Rows of slim sprung pins stand 10 mm out of the face of a stamping die and carry the strip. While the die is open on the bench or being threaded, tools and stray strip ends can knock them. We want small fixed guards beside them that stand a little higher and take the knocks.

Each guard goes over an M5 thread, 13 mm deep, in the die plate. The tightest place is a 10 mm gap between the strip's edge and a guide rail, with the thread in the middle; the strip can wander 0.2 mm. When the die shuts, a recess in the upper half comes down over each guard. It is 11 mm across and 12 mm deep from the die face.

The guards see oil, metal dust and vibration, but no working load. A die takes 17, which makes 204 a year.

A plain sleeve under a socket screw makes the guard, and the screw's head does part of the work. The sleeve is 6 mm high and an M5 head adds 5 mm. The guard therefore stands 11 mm out, 1 mm above the pins it protects and 1 mm short of the recess's floor.

The outside is 8.5 mm, the same as the screw head, so there is hardly a step to catch a strip. In the 10 mm gap that leaves 0.75 mm on each side. The 5.5 mm bore lets the sleeve sit up to 0.25 mm off centre, and with 0.2 mm of strip wander there is still 0.3 mm left.

An M5 × 16 screw reaches 16 − 6 = 10 mm into the thread, two diameters.

The sleeve is turned from C45 bar and left soft, as nothing slides on it. The wall is 1.5 mm.

CAD program (CadQuery, mm):

```python
"""Guard sleeve."""

import cadquery as cq

SCREW = {4: (0.7, 4.5, 8, 5), 5: (0.8, 5.5, 9.5, 5.5), 6: (1, 6.6, 11, 7), 8: (1.25, 9, 14, 9), 12: (1.75, 13.5, 20, 13)}
GUARD_D = 8.5
GUARD_H = 6

outer = GUARD_D
inner = SCREW[5][1]
length = GUARD_H

result = cq.Workplane("XY").circle(outer / 2).circle(inner / 2).extrude(length)
```
